This part joins a stepper motor, a case wall and a removable pump head, and keeps motor and head in line. The datum is the drive axis at the outer face of the 1.5 mm front wall.

- Motor: front face 23.5 mm behind the datum, centring collar 38.1 × 1.6, four M4 screws on a 47.14 mm square, mass 1.2 kg.
- Wall: four M4 screws from the front, on the same square. Openings in it can be cut to suit.
- Head: rear face 5.5 mm in front, with a central 24 mm bore. Two M4 screws at x ±31, y −10 reach 4 mm behind the datum.
- Coupling: 16 mm across, passes through to the head. It has a loose insert with a 19.5 mm collar whose front is 4.6 mm ahead of the datum; the insert must not fall out while the head is off.
- Peak torque 1.3 N m. Spilt liquid must not enter the case.

We build 2,000 a year.

Motor and head share one axis, so one piece should centre both. With posts, a tube and a nose on two sides of a plate, it would be slow to mill from solid; 2,000 a year carry a die-casting tool. I choose aluminium A380, painted, with cored holes that are drilled and tapped.

An 80 × 58 plate, 3 mm thick, lies behind the wall and gives room for a bed of sealant. Behind it a tube with walls of about 3 to 4 mm takes the motor's collar, and four posts take the screws. With the plate the posts are 22 mm long, so M4 can be tapped 10 mm deep from each end: motor screws from the back, wall screws from the front.

The nose passes through the wall to the head's seat. Its 23.7 mm spigot centres the head, and two side lugs give the head screws 10 mm of thread. Inside, the bore narrows to 18 mm ahead of the 19.5 mm collar, which keeps the insert in.

Spilt liquid must stay out while the head is off too. Right through the plate, the two head-screw holes would then be open 4 mm ways into the case. So they end blind, in 9 mm bosses that stand 5 mm out behind the plate, drilled 12.5 mm deep from the seat and tapped 10 mm; that leaves 2.5 mm of metal, and 1.5 mm under the drill's point. The gap round the coupling leads into the tube, so the tube's rear end is bedded on the motor's face in sealant too. What runs in then rises only to the lower edge of the 18 mm bore, nearly 9 mm below the axis, and spills back out at the front before it reaches the motor's shaft, which lies within the coupling's radius of 8 mm.

The model, in build123d:

```python
"""Bracket. Die casting: its nose carries the head through the front wall, its back centres the motor."""

from math import radians, tan
from build123d import *

SHEET = 1.5
DRAFT = 0.5
SEAT = 5.5
MOUNTS = [(31, -10), (-31, -10)]
MOUNT_DRILL, MOUNT_BOSS = 12.5, 5  # the holes' depth from the seat, and the height of the bosses that close them behind the plate
MOTOR_Z = -23.5
MOTOR_PITCH = 47.14
MOTOR_PILOT = 38.2
MOTOR_THREAD = 10
MOTOR_HOLES = [(s * MOTOR_PITCH / 2, t * MOTOR_PITCH / 2) for s in (-1, 1) for t in (-1, 1)]
CUP_D, SPIGOT, LUG, BRACKET_T = 44, 24, 9, 3
COUPLER_D = 16
INSERT_Z, INSERT_COLLAR, COLLAR_ROOM = (2.2, 4.6, 11.5), 19.5, 5.2  # the insert's collar and its end, and where the bracket stops the collar
UP = (Align.CENTER, Align.CENTER, Align.MIN)
CUT = Mode.SUBTRACT


def ahead(z):
    return Plane.XY.offset(z)


def behind(z):
    return Plane((0, 0, z), (-1, 0, 0), (0, 0, -1))


def pins(spots, d, root, tip, mode=Mode.ADD, draft=DRAFT):
    """Round bosses or holes along z, d across at the root and narrower by the draft toward the tip."""
    high = abs(tip - root)
    with Locations(*[Location((x, y, root), (0 if tip > root else 180, 0, 0)) for x, y in spots]):
        if draft:
            Cone(d / 2, d / 2 - high * tan(radians(draft)), high, align=UP, mode=mode)
        else:
            Cylinder(d / 2, high, align=UP, mode=mode)


def holes(spots, d, start, end):
    pins(spots, d, start, end, CUT, 0)


CENTRE = [(0, 0)]
as_cast = False

back = -SHEET - BRACKET_T
with BuildPart() as bracket:
    with BuildSketch(behind(-SHEET)):
        RectangleRounded(80, 58, 5)
    extrude(amount=BRACKET_T, taper=1.5)
    with BuildSketch(ahead(-SHEET)):
        Circle(CUP_D / 2)
        for x, y in MOUNTS:
            SlotCenterPoint((x / 2, y / 2), (x, y), 4)
    extrude(amount=SEAT + SHEET, taper=1.5)
    pins(MOUNTS, LUG, -SHEET, SEAT, draft=1.5)
    pins(CENTRE, SPIGOT - 0.3, SEAT, SEAT + 3, draft=1.5)
    pins(MOUNTS, LUG, back, back - MOUNT_BOSS, draft=1.5)  # keep spilt liquid out of the case while the head is off
    pins(CENTRE, CUP_D + 1, back, MOTOR_Z, draft=1.5)  # its end is bedded on the motor's face in sealant
    pins(MOTOR_HOLES, LUG + 0.5, back, MOTOR_Z, draft=1.5)
    pins(CENTRE, MOTOR_PILOT + 0.1, MOTOR_Z, SEAT - BRACKET_T, CUT, 2)
    pins(CENTRE, INSERT_COLLAR + 1.8, SEAT - BRACKET_T, COLLAR_ROOM, CUT, 3)  # keeps the insert in while the head is off
    pins(CENTRE, COUPLER_D + 2, SEAT + 3, INSERT_Z[1], CUT, 3)
    if as_cast:
        for spots, root, lead in ((MOUNTS, SEAT, -7), (MOTOR_HOLES, -SHEET, -8), (MOTOR_HOLES, MOTOR_Z, 8)):
            pins(spots, 3.2, root, root + lead, CUT, 2.5)
    else:
        holes(MOUNTS, 3.3, SEAT, SEAT - MOUNT_DRILL)
        holes(MOUNTS, 4, back, SEAT)
        holes(MOTOR_HOLES, 3.3, MOTOR_Z, -SHEET)
        holes(MOTOR_HOLES, 4, MOTOR_Z, MOTOR_Z + MOTOR_THREAD)
        holes(MOTOR_HOLES, 4, -SHEET, -SHEET - MOTOR_THREAD)

result = bracket.part
```
